- Carries a robot's elbow fork on the turning flange of the upper arm. Datum: the flange's face and axis.
- Flange: a 12 mm pilot, 2 mm high; three M3 threads on a 22 mm circle; three 4 mm pins on a 19.8 mm circle, 3 mm high, midway between the threads.
- The fork's two arms are plates 36 mm wide. Their seats face each other 50.5 mm apart. Each arm is joined 2.5 mm above the datum, with screw holes 12 mm apart and locating holes 27 mm apart.
- The elbow drive swings between the arms about an axis 34 mm from the datum. Its corners sweep a radius of 27.8 mm.
- A light plastic cuff is screwed to the rear edge at two places 12 mm apart, also at 2.5 mm.
- Peak torque is 8 Nm about the flange's axis, and 8 Nm about the elbow's.
- 200 a year.

The swinging drive leaves 34 - 27.8 = 6.2 mm above the flange. A 5 mm plate of 6061 clears it by 1.2 mm, provided no screw head stands up, so the three M3 heads are sunk 3.2 mm. The plate is 50.5 x 36 mm, to fill the seats and match the arms.

From below, a 12 mm seat centres it, and three blind holes take the flange's pins. If the screws slip, each pin carries 8 / (3 x 0.0099) = 269 N.

Each end has two M2.5 threads and two pressed 2.5 mm dowels. The dowels stand 27 mm apart, and take the elbow's torque as 8 / 0.027 = 296 N each, or about 60 MPa on the 2 mm that stands in the arm. The screws then only clamp. The dowels leave 1.25 mm of metal above and below, so their holes are reamed in a jig. Two M2.5 threads in the rear edge hold the cuff.

The model, in build123d:

```python
"""Arm fork base."""

import math
from collections import namedtuple
from types import SimpleNamespace
from build123d import *

LEG = SimpleNamespace(
    name="Leg", side=54, corner=7, length=54.5,
    bearing=(35, 44, 5), race=38.6, planet=24, face=5,                        # output bearing; teeth of a planet, width of the second stage
    stator=40, rotor=45, motor_bore=46.5, cover_bore=44, lobes=(9, 20.8, 11.8),      # motor, and the lightening bores round it
    bolt=3, tie=20, tie_length=45, end_holes=(23, 13), side_pitch=15, side_depths=(12, 39), side_thread=6, end_thread=6.5,
    flange_bolt=4, bolt_circle=27, pilot=14, output_pin=18, planet_pin=6.5,
    carrier=3, key_radius=22.5,                                               # first carrier's thickness; place of the ring gear's keys
    dowel=(3, 8), dowel_out=2.8, edge_dowels=16, side_dowels=19,              # in the edges of base plates, and in the mounting face
    plate=6, base=7, width=44, cheek=3, hub=2.5, edge_pitch=8, edge_screw=8, idler=(10, 19, 5), yoke=40, fork=46.5,
    shell_holes=(11, -20), rated=6.5, peak=20, speed=360)
ARM = SimpleNamespace(
    name="Arm", side=44, corner=5, length=47,
    bearing=(30, 37, 4), race=32.7, planet=21, face=3.5,                      # output bearing; teeth of a planet, width of the second stage
    stator=32, rotor=37, motor_bore=38.5, cover_bore=36, lobes=(6.6, 17.2, 10.2),    # motor, and the lightening bores round it
    bolt=2.5, tie=17, tie_length=40, end_holes=(18.5, 11), side_pitch=12, side_depths=(11, 32), side_thread=4.8, end_thread=6.5,
    flange_bolt=3, bolt_circle=22, pilot=12, output_pin=16, planet_pin=5.5,
    carrier=2, key_radius=19.2,                                               # first carrier's thickness; place of the ring gear's keys
    dowel=(2.5, 6), dowel_out=2, edge_dowels=13.5, side_dowels=17,            # in the edges of base plates, and in the mounting face
    plate=5, base=5, width=36, cheek=2.5, hub=2, edge_pitch=6, edge_screw=6, idler=(10, 15, 4), yoke=32, fork=29,
    shell_holes=(10.5, -26), rated=2.8, peak=8, speed=540)
NECK = SimpleNamespace(
    name="Neck", side=36, corner=4, length=40, bolt=2.5, end_holes=(14, 8), side_pitch=10, side_depths=(10, 31.5), side_thread=5, end_thread=6,
    flange_bolt=2.5, bolt_circle=18, pilot=9, plate=5, base=5, width=26, edge_pitch=7, edge_screw=6, idler=(10, 15, 4), fork=28,
    rated=1, peak=2.2, speed=300)
PROUD, LIP, SPIGOT, PILOT_HEIGHT = 1.5, 1.5, 1.8, 2     # flange over the housing; bearing lip; motor housing's spigot; flange's pilot
PRESS = 0.03
LEAD_IN = 0.4
DOWEL_PRESS = 0.02
REAMER_ROOM = 0.6
REBATE = 1
COVER = 10
GROOVE_DEPTH = 1.5
ROTOR_DISC = 1.8
RING_MAGNET = (10, 16, 2)
ROD_MAGNET = (4, 1)
MAGNET_GAP = 1.5
MODULE = 0.6
SUN = 12
FIRST_FACE = 3.5
PIN_PLAY = 0.1
PLANET_PIN = 4
WASHER = 0.2
END_FLOAT = 0.1
for m in (LEG, ARM, NECK):
    m.half = (m.length + PROUD) / 2                     # from the middle of the housing to the flange's face, or to the idler bearing
for m in (LEG, ARM):
    m.bearing_end = PROUD + LIP + m.bearing[2]
    m.ring = SUN + 2 * m.planet                         # teeth
    m.stage = 1 + m.ring / SUN                          # 6 and 5.5, so 36:1 in the legs and 30.25:1 in the arms
    m.orbit = MODULE * (SUN + m.planet) / 2
    m.flange_end = m.bearing_end + 2.2
    m.bore = m.bearing[1] - PRESS                       # of the gear housing: N7 for the bearing
    m.carrier_at = m.flange_end + m.face + 2 * (WASHER + END_FLOAT)
    m.pin_end = m.carrier_at - WASHER - END_FLOAT
    m.pin_height = m.output_pin - m.pin_end             # the planets' pins stand out of the flange as dowels
    m.ring_end = m.carrier_at + m.carrier + FIRST_FACE + WASHER + 2 * END_FLOAT
    m.gear_end = m.ring_end + SPIGOT
    m.motor_end = m.length - COVER
    m.groove = m.motor_bore / 2 + GROOVE_DEPTH          # how far the lead grooves reach from the axis
    m.disc_end = m.motor_end - MAGNET_GAP - RING_MAGNET[2]
    m.rod_end = m.motor_end - MAGNET_GAP - ROD_MAGNET[1]
    m.hub_end = m.disc_end - ROTOR_DISC - 1
    m.stator_span = (m.gear_end + 1, m.hub_end + 0.5)
    m.yaw = m.yoke + m.base + m.length                  # from the roll axis to the yaw flange
    m.link = m.yaw + m.base + m.fork                    # thigh 155, upper arm 118
SLOT_PLAY = 1                                           # a slot is so much longer than wide; this part has none
ANKLE_CLIP = (14, 16)                                   # the clip's screw on the ankle fork's base: outward and up
CUFF_SCREWS = 6
PITCH = {2: 0.4, 2.5: 0.45, 3: 0.5, 4: 0.7, 6: 1}
CLEARANCE = {2: 2.4, 2.2: 2.6, 2.5: 2.9, 2.9: 3.3, 3: 3.4, 4: 4.5}
COUNTERBORE = {2.5: 5, 2.9: 6, 3: 6, 4: 8}
UP, DOWN = (0, 0, 1), (0, 0, -1)
Boring = namedtuple("Boring", "kind at way d depth through head sink screw dowel pointed", defaults=(False, 0, 0, None, None, False))


def tapped(size, points, way, depth, through=False):
    return [Boring("tapped", p, way, size, depth, through) for p in points]


def plain(d, points, way, depth, through=True):
    return [Boring("plain", p, way, d, depth, through) for p in points]


def seat(d, at, way, depth, through=False):
    """An H7 bore with a lead-in."""
    return [Boring("seat", at, way, d, depth, through)]


def dowelled(dowel, points, way, out, through=False):
    """Seats for pressed dowels, which stand out by so much."""
    return [Boring("seat", p, way, dowel[0] - DOWEL_PRESS, dowel[1] - out, through, dowel=dowel) for p in points]


def slot_cutter(hole):
    """A slot with its lead-in."""
    flank, ends = [(hole.d / 2 + LEAD_IN, 0), (hole.d / 2, LEAD_IN), (hole.d / 2, hole.depth)], [(s * SLOT_PLAY / 2, 0) for s in (-1, 1)]
    with BuildPart() as cutter:
        extrude(shape_of([*flank, *((-r, z) for r, z in flank[::-1])], Plane.YZ), SLOT_PLAY / 2, both=True)
        with Locations(*ends):
            add(turned([(0, 0), *flank, (0, hole.depth)]))
    return Pos(*hole.at) * cutter.part


def is_blind_reamed(hole):
    return hole.kind == "seat" and hole.d < 8 and not hole.through


def screwed(style, size, length, points, way, thickness, sink=None):
    """Clearance holes for screws. Cap heads are sunk flush unless sink says otherwise."""
    sink = (size + 0.2 if style == "Cap" else 0) if sink is None else sink
    return [Boring("plain", p, way, CLEARANCE[size], thickness, True, COUNTERBORE[size] if sink else 0, sink, (style, size, length)) for p in points]


def countersink(hole):
    """The diameter of the 90 degree cone at a hole's mouth, if it has one."""
    if hole.kind == "seat":
        return hole.d + 2 * LEAD_IN
    return 2.24 * hole.screw[1] if hole.screw and hole.screw[0] == "Countersunk" else 0


def drill(holes):
    """Cuts the holes out of the part that is being built."""
    cutters = []
    for h in holes:
        along = Plane(h.at, z_dir=h.way)
        if h.kind == "slot":
            cutters.append(slot_cutter(h))
        elif h.pointed:
            cutters.append(along * turned([(0, -1), (h.d / 2, -1), (h.d / 2, h.depth), (0, h.depth + 0.3 * h.d)]))
        else:
            cutters.append(Solid.make_cylinder(h.d / 2, h.depth, along))
        if h.kind == "tapped" and not h.through:
            cutters.append(Solid.make_cylinder((h.d - PITCH[h.d]) / 2, 2 * PITCH[h.d], along.offset(h.depth)))
        if is_blind_reamed(h):
            cutters.append(Solid.make_cylinder(round(h.d - 0.2, 1) / 2, REAMER_ROOM, along.offset(h.depth)))
        if h.sink:
            cutters.append(Solid.make_cylinder(h.head / 2, h.sink, along))
        if cone := countersink(h):
            cutters.append(Solid.make_cone(cone / 2, h.d / 2, (cone - h.d) / 2, along))
    add(cutters, mode=Mode.SUBTRACT)


def circle_of(d, count, z):
    return [(d / 2 * math.sin(2 * math.pi * k / count), d / 2 * math.cos(2 * math.pi * k / count), z) for k in range(count)]


def pads(width, height, radius, plane, points=((0, 0),)):
    """Rectangles with round corners."""
    with BuildSketch(plane) as outline:
        with Locations(*points):
            RectangleRounded(width, height, radius) if radius else Rectangle(width, height)
    return outline.sketch


def shape_of(points, plane, radius=0):
    with BuildSketch(plane) as outline:
        with BuildLine():
            Polyline(*points, close=True)
        make_face()
        if radius:
            fillet(outline.vertices(), radius)
    return outline.sketch


def turned(profile):
    """A round part from its (radius, z) outline."""
    with BuildPart() as part:
        revolve(shape_of(profile, Plane.XZ), Axis.Z)
    return part.part


def flange_screws(m, thickness):
    """A plate on a flange: z = 0 lies on the flange, which pilots it."""
    grip = thickness - m.flange_bolt - 0.2
    length = max(n for n in (5, 6, 8, 10, 12) if n - grip < (4.5 if m is NECK else 7))
    return screwed("Cap", m.flange_bolt, length, circle_of(m.bolt_circle, 3, thickness), DOWN, thickness)


def on_flange(m, thickness):
    dowels = [] if m is NECK else plain(PLANET_PIN + PIN_PLAY, circle_of(-2 * m.orbit, 3, 0), UP, m.pin_height + 0.3, False)
    return flange_screws(m, thickness) + seat(m.pilot, (0, 0, 0), UP, PILOT_HEIGHT + 0.3) + dowels


def edge_threads(m, length, z, depth=None):
    return [h for s in (-1, 1) for h in tapped(m.bolt, [(s * length / 2, y, z) for y in (-m.edge_pitch, m.edge_pitch)], (-s, 0, 0), depth or m.edge_screw - 0.6)]


def edge_dowels(m, length, z, places=None):
    """They take the joint's torque from an arm into its base, and line up the idler bearing. The screws only clamp."""
    places = () if m is NECK else places or (-m.edge_dowels, m.edge_dowels)
    return [h for s in (-1, 1) for y in places for h in dowelled(m.dowel, [(s * length / 2, y, z)], (-s, 0, 0), m.dowel_out)]


def fork_base_holes(m):
    length = 2 * (m.half + REBATE)
    cuff = tapped(2.5, [(x, m.width / 2, m.base / 2) for x in (-CUFF_SCREWS, CUFF_SCREWS)], (0, -1, 0), 4) if m is ARM else []
    clip = tapped(2.5, [(s * ANKLE_CLIP[0], ANKLE_CLIP[1], m.base) for s in (-1, 1) if m is LEG], DOWN, m.base, True)
    return on_flange(m, m.base) + edge_threads(m, length, m.base / 2) + edge_dowels(m, length, m.base / 2) + cuff + clip


m = ARM

with BuildPart() as base:
    extrude(pads(2 * (m.half + REBATE), m.width, 0, Plane.XY), m.base)
    drill(fork_base_holes(m))

result = base.part
```
